Lead a floor robot's exhaust air from the blower to the grille in its rear wall, with no leak worth mentioning into the body. 50,000 a year.

Datum: floor under the body's centre; +x left, +y rear, z up.

- Blower's spout: ends at x = 86, blows toward +x, outside y −23.7 to −2.8 and z 30 to 47, opening 17.5 x 13.5. It hangs on rubber and must not be touched. A chassis wall closes the space under it.
- Chassis: a raised seat at z = 20 follows the route. Screw bosses for 2.2 screws at (92, −30.5) and (126.2, 67.6), top z = 20.
- Obstacles: bin bay up to x = 83.6, wheel housing from x = 100.4, posts of 10.8 diameter at (116, 56) and (96, 80).
- Rear shell: inner radius 157.5; grille at y 82.5 to 105.5, z 22 to 47. A skirt of the chassis stands just inside it, up to z = 55; its gap for the hood leaves 0.1 at each side of the hood's foot, and more above.

Keep below z = 55. It is dropped in from above.

The route is a slot 16.8 wide between bin bay and wheel housing, then a gap between two posts. A hood without a floor suits it: the chassis closes it below, and it comes out of a simple two-part mould. It is ABS with walls of 1.5.

Beside the wheel it is 15.8 wide outside. Inside, 12.5 on average x 27.3 gives about 340 mm², against 236 mm² at the spout, so the air is not throttled there. After a bend it widens toward the grille and ends 0.2 short of the shell.

A notch in the inner wall, open at the foot, lets the hood drop over the spout. It keeps about 0.3 clear, so the blower can move on its rubber. A collar deepens the wall round the notch and makes the gap a longer path for leaks. The notch's face and the lips at the mouth lean 3°, because the mould's halves shut on each other there.

Two feet, 1.6 thick, take the screws.

The part in CadQuery (millimetres):

```python
"""Exhaust duct. A hood on the chassis' floor that leads the blower's air to the grille in the rear wall."""

import math
import cadquery as cq

WALL = 2
DRAFT = 0.6
SHUT_OFF = 3  # lean of the edges along which a mould's halves shut on each other
FILLET_S = 0.8
CLEAR_S = 2.4
R_BODY = 160
Z_RIM = 20
Z_CREST = 76.6
SHELL_WALL = 2.5
FAN = (41, -44)
Z_DUCT = 45
VOLUTE_OUTLET = (22, 39.5)
VOLUTE_WALL = 1.7
EXHAUST = [(84.2, -27), (100, -27), (100, 50.3, 6), (143, 86.1), (119, 118), (104, 79, 10), (84.2, 62.5)]  # beside the left wheel and between two posts to the rear wall
EXHAUST_WALL, Z_EXHAUST, EXHAUST_SCREWS = 1.5, Z_DUCT + WALL + 0.3, [(92, -30.5), (126.2, 67.6)]


def shell_room(gap=0):
    """The inside of the rear shell's wall."""
    r, top = R_BODY - SHELL_WALL - gap, Z_CREST - SHELL_WALL
    return (
        cq.Workplane("XZ")
        .polyline([(0, Z_RIM), (r, Z_RIM), (r - 0.6, top), (0, top)])
        .close()
        .revolve(360, (0, 0, 0), (0, 1, 0))
    )


def exhaust_plan(inset=0):
    """The duct's outline at the rim, through corners (x, y), or (x, y, radius) where one is rounded."""
    points = [cq.Vector(c[0], c[1]) for c in EXHAUST]
    plan = cq.Workplane("XY", origin=(0, 0, Z_RIM)).moveTo(*EXHAUST[0])
    for k, corner in enumerate(EXHAUST[1:], 1):
        if len(corner) == 2:
            plan = plan.lineTo(*corner)
            continue
        p = points[k]
        a, b = (points[k - 1] - p).normalized(), (points[k + 1] - p).normalized()
        reach = corner[2] / math.tan(a.getAngle(b) / 2)
        start, end = p + a * reach, p + b * reach
        plan = plan.lineTo(start.x, start.y).tangentArcPoint((end.x, end.y), relative=False)
    plan = plan.close()
    return plan.offset2D(-inset, "intersection") if inset else plan


def exhaust_inlet(play):
    """Where the volute's spout passes the exhaust duct's inner wall."""
    low, high = VOLUTE_OUTLET
    return FAN[1] + low - VOLUTE_WALL - play, FAN[1] + high + VOLUTE_WALL + play


x = EXHAUST[0][0]
depth = Z_EXHAUST - Z_RIM

# the inside of the exhaust duct
room = (
    exhaust_plan(EXHAUST_WALL)
    .extrude(depth, taper=DRAFT)
    .faces(">Z")
    .edges()
    .fillet(FILLET_S)
    .intersect(shell_room(0.2 + EXHAUST_WALL))
)

# the mouth's two lips lean, as the mould's halves shut on each other along them
mouth = exhaust_plan(EXHAUST_WALL + 0.3).extrude(depth, taper=SHUT_OFF)

# notch for the volute's spout
low, high = exhaust_inlet(0.3)
flare = depth * math.tan(math.radians(DRAFT))
notch = (
    cq.Workplane("YZ", origin=(x - 4, 0, 0))
    .polyline([(low - flare, Z_RIM), (high + flare, Z_RIM), (high, Z_EXHAUST), (low, Z_EXHAUST)])
    .close()
    .extrude(8)
)

low, high = exhaust_inlet(3)
collar = (
    cq.Workplane("XY", origin=(x - EXHAUST_WALL, low, Z_RIM))
    .rect(EXHAUST_WALL + 3, high - low, centered=False)
    .extrude(depth + EXHAUST_WALL, taper=SHUT_OFF)
)

lugs = cq.Workplane("XY", origin=(0, 0, Z_RIM)).pushPoints(EXHAUST_SCREWS).circle(9 / 2).extrude(1.6)
holes = cq.Workplane("XY", origin=(0, 0, Z_RIM)).pushPoints(EXHAUST_SCREWS).circle(CLEAR_S / 2).extrude(1.6)

hood = (
    exhaust_plan()
    .extrude(depth + EXHAUST_WALL, taper=DRAFT)
    .union(collar)
    .union(lugs)
    .intersect(shell_room(0.2))
    .cut(room)
    .cut(mouth)
    .cut(notch)
    .cut(holes)
)

result = hood
```
